Two 120 mm square fans with 116 mm bores, one above the other at 121 mm pitch, blow warm air out of a laser chiller through a slotted panel 4 mm in front of their frames. That air must not turn back into the case. The slots cover 115.5 × 227 mm, centred on the pair, and the fans' screw heads, 8 mm across and 3.1 mm high, stand in the gap on 105 mm squares. The panel comes off for service, and 2,000 units are built a year.

A single soft frame round both fans, with a crossbar between them, closes the gap. I cut it from 6 mm foam with a steel-rule die, so the 4 mm gap squeezes it by a third and takes up tolerances in the sheet metal. It sticks to the panel and comes away with it.

The inside is a window of 114 × 114 mm over each fan. That reaches 3 mm inside each fan frame's outline all round, so it covers the frames even at the middle of each side, where the bores leave them only 2 mm wide. It clears the screw heads by 0.5 mm, so they do not hold the foam off. It also hides less than 1 mm at the outer ends of the slots, which costs almost no airflow.

The outside is 130 × 251 mm. The band is therefore 8 mm wide, enough to cut and handle without tearing, and 5 mm of it stands beyond the frames. A panel misplaced by up to 0.5 mm still seals: the windows' edges stay off the screw heads and at least 2.5 mm inside the frames' outline.

A frame without the crossbar would not keep all the warm air out. The two fan frames stand 1 mm apart, and air could turn back through that slit, which opens into the case at both sides. The windows leave a crossbar 7 mm wide at mid-height. It closes the slit, clears the screw heads above and below by 0.5 mm, and covers only the middle one of the 29 rows of slots, where it sticks to the sheet just above and below. That row faces the frames, not the bores, so little airflow is lost.

CAD program (FreeCAD, mm):

```python
"""Fan gasket. Keeps the warm exhaust out of the case"""

import FreeCAD as App
import Part
from FreeCAD import Vector

CORE_Z = 158.5
FOAM_T = 6
FAN = 120
FAN_Z = (CORE_Z - 60.5, CORE_Z + 60.5)


def pad(w, h, r, thickness):
    box = Part.makeBox(w, h, thickness, Vector(-w / 2, -h / 2, 0))
    corners = [e for e in box.Edges if e.BoundBox.ZLength > thickness / 2]
    return box.makeFillet(r, corners)


height = FAN_Z[1] - FAN_Z[0] + FAN
part = pad(FAN + 10, height + 10, 8, FOAM_T)
for z in FAN_Z:  # a window over each fan; the crossbar left between them closes the slit between the frames
    window = pad(FAN - 6, FAN - 6, 4, FOAM_T)
    window.translate(Vector(0, z - CORE_Z, 0))
    part = part.cut(window)

result = part
Part.show(result)
```
